The shank carries a whole vacuum actuator in the customer's mount. Datum: the front face of the housing.

Ahead of it the mount asks for 15 mm of length, a 10 mm h6 seat and M10 x 0.5 at the front, and its nut pulls forward. Behind the face, the housing offers a 10.2 mm bore, 6 mm deep, that opens into a 13.5 mm cavity.

Inside, the shank holds a bronze nut, 7.48 mm across, from 14 mm ahead to 6.5 mm behind. A 6 mm screw passes through it. The nut pushes rearward with 30 N, or 100 N if a stage jams, and must not be squeezed on its thread.

The shank is also the front end stop. A disc arrives with its face at 7.45 mm behind the datum, carrying a dog 0.3 mm high between radii 5.2 and 6.5 mm, with up to 0.9 N m. The disc gains 0.25 mm a turn. Somebody may lean on the motor with 100 N, 112 mm behind the datum. We build 200 a year.

The worst bending comes from the hand on the motor. At the 9.2 mm root groove, with a 7.5 mm bore inside, the wall is 0.85 mm, and 100 N x 113 mm over 42.7 mm³ give 265 MPa. Cold-drawn 304, at about 400 MPa yield, would carry that, but the dog needs a stronger steel.

The shank is turned, and the mounting seat and the press fit are ground in one holding. The tail is 10.23 mm for 0.03 mm of interference. It goes in from the cavity until a 13 mm flange stops it, so the mounting nut pulls against metal and not against friction.

The nut's bore is 7.5 mm, a slip fit that leaves its thread alone. A 6.4 mm mouth closes it in front. At the rear a lip, 0.5 mm thick, is staked over the nut and takes the thrust.

The flange is milled down round a dog 0.3 mm high. It bites the disc's dog by 0.15 mm and clears it one turn earlier. But 0.9 N m at a radius of 5.85 mm puts 154 N on a flank of 0.15 x 1.3 mm. That is 790 MPa, about twice the yield of cold-drawn 304, and would crush a dog of that steel. So the shank is turned from 17-4 PH bar, bought in condition H1025, at about 1000 MPa yield. The disc's dog takes the same pressure, and its designer is asked for 1000 MPa yield too. The shank's lip is harder as well, and needs a staking trial before the first batch is made.

CAD program (OpenSCAD, mm):

```openscad
// Shank.

$fn = 96;
eps = 0.01;

EDGE = 0.3;  // edge break and lead-in
SEAT_D = 10.2;  // the shank is pressed into it from the cavity
SEAT_L = 6;
SHANK_D = 10;
SHANK_L = 15;
SHANK_THREAD_L = 7;
GROOVE_D = 9.2;
GROOVE_W = 2;
ROOT_GROOVE_W = 1;
SHANK_CHAMFER = 0.4;
SHANK_PRESS = 0.03;  // ground tail and bored seat stray +-0.015 together; holds 5 N m at the least
SHANK_LEAD_IN = 0.4;
FLANGE_D = 13;  // takes the pull of the mounting nut, and carries the front dog
FLANGE_T = 1;
SHANK_END = SEAT_L + FLANGE_T;
SPINDLE_WAY_D = 6.4;
MOUTH_L = 1;
NUT_D = 7.5;
LIP_W = 0.25;  // staked over the nut as its thrust shoulder
LIP_T = 0.5;
NUT_Y = MOUTH_L - SHANK_L;
NUT_L = SHANK_END - LIP_T - NUT_Y;
DOG_X = 5.2;
DOG_W = 2;
DOG_H = 0.3;  // half of it bites, at 790 MPa: 17-4 PH bar in condition H1025

r = SHANK_D / 2;
root = GROOVE_D / 2;
c = SHANK_CHAMFER;
tail = (SEAT_D + SHANK_PRESS) / 2;
seat = SHANK_THREAD_L - SHANK_L;

way = SPINDLE_WAY_D / 2;
lip = NUT_D / 2 - LIP_W;
nut_end = NUT_Y + NUT_L;

// Mounting thread, relief, seat, root groove, press fit and flange
module body_section() {
    polygon([
        [0, -SHANK_L], [r - c, -SHANK_L], [r, c - SHANK_L],
        [r, seat - GROOVE_W - c], [root, seat - GROOVE_W],
        [root, seat], [r, seat],
        [r, -ROOT_GROOVE_W], [root, -ROOT_GROOVE_W], [root, 0], [r, 0],
        [tail, SHANK_LEAD_IN], [tail, SEAT_L],
        [FLANGE_D / 2, SEAT_L], [FLANGE_D / 2, SHANK_END], [0, SHANK_END]
    ]);
}

// Way for the spindle, seat of the nut, and the lip as staked
module bore_section() {
    polygon([
        [-eps, -SHANK_L - eps], [way + EDGE / 2, -SHANK_L - eps],
        [way + EDGE / 2, -SHANK_L], [way, EDGE / 2 - SHANK_L],
        [way, NUT_Y], [NUT_D / 2, NUT_Y],
        [NUT_D / 2, nut_end], [lip, nut_end],
        [lip, SHANK_END + eps], [-eps, SHANK_END + eps]
    ]);
}

// A stop dog on a face of diameter d. Its working flank lies in the plane z = 0 of the part.
module dog(d) {
    translate([0, 0, -eps])
        linear_extrude(DOG_H + eps)
            intersection() {
                circle(d = d);
                translate([DOG_X, -DOG_W])
                    square([d, DOG_W]);
            }
}

// The axis of the shank lies along y
rotate([-90, 0, 0])
    union() {
        rotate_extrude()
            difference() {
                body_section();
                bore_section();
            }
        translate([0, 0, SHANK_END])
            dog(FLANGE_D);
    }
```
